- The piece stands lengthwise in the middle of a small trolley and ties its two end plates together.
- It is welded to three neighbours: a 3 mm base plate below (z 0), and two end plates whose inner faces are 102 mm apart. Around the middle these are 48 mm wide and 57 mm high.
- At each end of travel a rubber buffer can strike the outside of one end plate, centred at z 35, with an estimated 2.2 kN.
- A cover passes over the trolley at z 89.
- Outdoors, with splashing water.
- 200 a year.

A blow on one end plate should reach the other without folding either, and a flat plate on edge does that. It is 3 mm S235, laser cut, 102 mm long to fill the gap and 53 mm high. That leaves 4 mm of each end plate above it as a ledge for the weld.

A rounded window, 60 × 22 mm, lies in the middle. The weakest section is there: two chords of 15.5 × 3 mm. The buffer pushes 8.5 mm above the spine's centre, so the upper chord takes 1,100 N plus 2,200 × 8.5 / 37.5 = 500 N. On 46 mm² that is 34 MPa, against 235.

No bends or threads are needed. The piece is tumbled to take off the laser's edge and powder coated with the welded trolley.

CAD program (build123d, mm):

```python
"""Trolley spine, drawn lying flat: x runs along it, y is up and z goes through the sheet.

The origin is at the middle of its length and height, so the base plate (z 0 in the brief) is at y -26.5.
"""

from build123d import *

MEDIUM = 3
THICK = 4
WAIST_L = 110
SPINE_H = 53
SPINE_WINDOW = (60, 22)
STANDING = (Align.CENTER, Align.CENTER, Align.MIN)


def slots(plane, length, width, centres, turn=0):
    with BuildSketch(plane) as sketch:
        with Locations(*centres):
            SlotOverall(length, width, rotation=turn)
    return sketch.sketch


with BuildPart() as spine:
    Box(WAIST_L - 2 * THICK, SPINE_H, MEDIUM, align=STANDING)
    extrude(slots(Plane.XY, *SPINE_WINDOW, [(0, 0)]), MEDIUM, mode=Mode.SUBTRACT)

result = spine.part
```
